A drone's battery socket feeds four arms through bars on its terminal block: two bars for each pole, and two arms on each bar. Please design that bar.

The datum is the middle one of three M6 threads in the block, in line and 44 mm apart. The cable lugs of the two arms go under the outer screws; the middle screw also takes a small supply on some bars. Barriers stand 7.6 mm either side of the line of threads, and the block's channel is 120 mm long. The bar lies flat on the block.

Each arm draws 124 A in hover, for minutes at a time, at 52 V. It sits under a cover that is sealed from above, but the air is damp and carries crop chemicals. 40,000 a year.

Copper, because the bar must stay cool in a closed nose. The narrowest place is beside a screw hole: (14.6 - 6.4) x 4.76 = 39 mm². One arm's 124 A makes 3.2 A/mm² there, and even both arms' current through one such section would make 6.4.

The bar is tin-plated all over, 10 µm thick. Damp and crop chemicals would corrode bare copper under the lugs, and a corroded joint runs hot at 124 A. Plating comes after blanking, so that the cut edges and the holes are covered too. It adds only 0.02 mm to the width.

The bar is 14.6 mm wide, which leaves 0.3 mm to each barrier, so it drops in and cannot turn under the screws. It is 106 mm long, with 5.8 mm of copper beyond each end hole.

A flat bar with three round holes is a blanking job: strip in, pierced and cut in one tool. Corners are rounded to 3 mm.

The model, in FreeCAD:

```python
"""Busbar."""

import FreeCAD as App
import Part
from FreeCAD import Vector

PLATE_T = 4.76
BUSBAR_X = 44

# Sizes before plating: 0.01 mm of tin all over, after blanking
BUSBAR_OUTLINE, BUSBAR_HOLES = (-53, 53, -7.3, 7.3, 3), [((x, 0), 6.4) for x in (-BUSBAR_X, 0, BUSBAR_X)]

x0, x1, y0, y1, r = BUSBAR_OUTLINE
bar = Part.makeBox(x1 - x0, y1 - y0, PLATE_T, Vector(x0, y0, 0))
bar = bar.makeFillet(r, [e for e in bar.Edges if e.BoundBox.ZLength > PLATE_T / 2])
bar = bar.cut([Part.makeCylinder(d / 2, PLATE_T, Vector(x, y, 0)) for (x, y), d in BUSBAR_HOLES])

result = bar
Part.show(result)
```
